Eleven leads come up into a drone's electronics tray through three round openings in its flat floor, and damp from the frame below must not follow them. With the middle opening as datum, they lie in a row at y = -48, 0 and 48, about 17 mm wide at the ends and 11 in the middle. Each end opening passes four leads, spaced evenly on a 5.2 mm radius and on the diagonals: two of 5 mm, one of 3, and one of 6 on the left or 5 on the right. The middle one passes three 4 mm leads on a 3.4 mm radius. Washers 12 mm across sit on the floor at y = ±76, and the floor drops away at x = 24.5. The yearly need is 600.

Eleven separate grommets wouldn't fit in three openings, so one sheet covers them all. It is self-adhesive EPDM, 1.5 mm thick, which stretches round a lead and springs back.

Each hole is 0.4 mm smaller than its lead and grips it. Between neighbouring holes at least 2.2 mm of rubber remains, enough to keep them from tearing into one another.

The sheet measures 30 × 126 mm. That overlaps the openings by about 6.4 mm all round for the adhesive, ends 7 mm short of the washers, and stays on the flat part of the floor. Corners have a 3 mm radius so that they don't lift.

Outline and holes are cut together on a steel-rule die. That keeps the holes true to each other, and the leads then hold their places in the openings.

The part in OpenSCAD (millimetres):

```openscad
// Lead seal. Shuts the nose tray's cable ways; its holes grip the leads.

$fn = 96;
eps = 0.01;

SIGNAL_HOLE_Y = 48;
SUPPLY_D = 6;
SIGNAL_D = 5;
DATA_D = 4;
LEAD_D = 3;
SIGNAL_RING = 5.2;
SENSOR_RING = 3.4;

// where each lead passes the nose tray's floor: the y of its hole, the radius and angle at which it lies in it, and its diameter
NOSE_WAYS = [
    [SIGNAL_HOLE_Y, SIGNAL_RING, 225, SIGNAL_D],    // rear left arm
    [SIGNAL_HOLE_Y, SIGNAL_RING, 315, SIGNAL_D],    // front left arm
    [SIGNAL_HOLE_Y, SIGNAL_RING, 135, SUPPLY_D],    // supply
    [SIGNAL_HOLE_Y, SIGNAL_RING, 45, LEAD_D],       // left cells
    [-SIGNAL_HOLE_Y, SIGNAL_RING, -225, SIGNAL_D],  // rear right arm
    [-SIGNAL_HOLE_Y, SIGNAL_RING, -315, SIGNAL_D],  // front right arm
    [-SIGNAL_HOLE_Y, SIGNAL_RING, -135, SIGNAL_D],  // tail
    [-SIGNAL_HOLE_Y, SIGNAL_RING, -45, LEAD_D],     // right cells
    [0, SENSOR_RING, 0, DATA_D],                    // flow meter
    [0, SENSOR_RING, 240, DATA_D],                  // obstacle radar
    [0, SENSOR_RING, 120, DATA_D],                  // terrain radar
];

LEAD_SEAL = [30, 126];
LEAD_SEAL_T = 1.5;
LEAD_SEAL_R = 3;
LEAD_GRIP = 0.4;

function polar(r, angle) = [r * cos(angle), r * sin(angle)];

// A rectangle with rounded corners.
module outline(size, radius) {
    offset(r = radius)
        square([size.x - 2 * radius, size.y - 2 * radius], center = true);
}

// a knife slit from each hole to the edge lets the lead in
difference() {
    linear_extrude(height = LEAD_SEAL_T)
        outline(LEAD_SEAL, LEAD_SEAL_R);

    for (way = NOSE_WAYS)
        translate([0, way[0], -eps])
            translate(polar(way[1], way[2]))
                cylinder(d = way[3] - LEAD_GRIP, h = LEAD_SEAL_T + 2 * eps);
}
```
